A line-following robot reads the track through a sensor board that hangs under its chassis. This part sets the gap between board and chassis, one at each of two M2 screws.

- Chassis underside: 9.9 mm above the track at the board.
- Board: 1.2 mm thick. Its underside must be 5.2 to 6.2 mm above the track, and the same at both ends.
- The M2 screw passes through and clamps the stack.
- A 0.7 mm test hole in the board has its centre 4.0 mm from the screw's axis and must stay open.
- Indoor use, no load but the screw's clamping.
- 2,000 a year.

The gap follows from the heights: 9.9 - 1.2 leaves 8.7 mm, so the part must be 2.5 to 3.5 mm thick. Standard 3 mm acrylic sheet puts the board's underside at 5.7 mm, in the middle of the range. Both spacers come from the same sheet, which keeps the two ends alike.

The shape is a plain disc with a 2.2 mm hole for the screw, cut by laser. Its 6.5 mm diameter clears the test hole even when the disc is off centre: the edge of the test hole is about 3.6 mm from the screw's axis, and the disc reaches 3.45 mm at worst. That counts the screw's play, 0.1 mm to each side in the disc's hole and as much in the board's own 2.2 mm hole. With the same play a 7 mm disc could reach 3.7 mm and cover the test hole's edge by less than 0.1 mm. The wall around the hole, which takes the clamping, is 2.15 mm.

The model, in build123d:

```python
"""Bar spacer."""

from build123d import *

M2_CLEAR = 2.2
SPACER_D, SPACER_T = 6.5, 3
UP = (Align.CENTER, Align.CENTER, Align.MIN)

with BuildPart() as spacer:
    Cylinder(SPACER_D / 2, SPACER_T, align=UP)
    Hole(M2_CLEAR / 2)

result = spacer.part
```
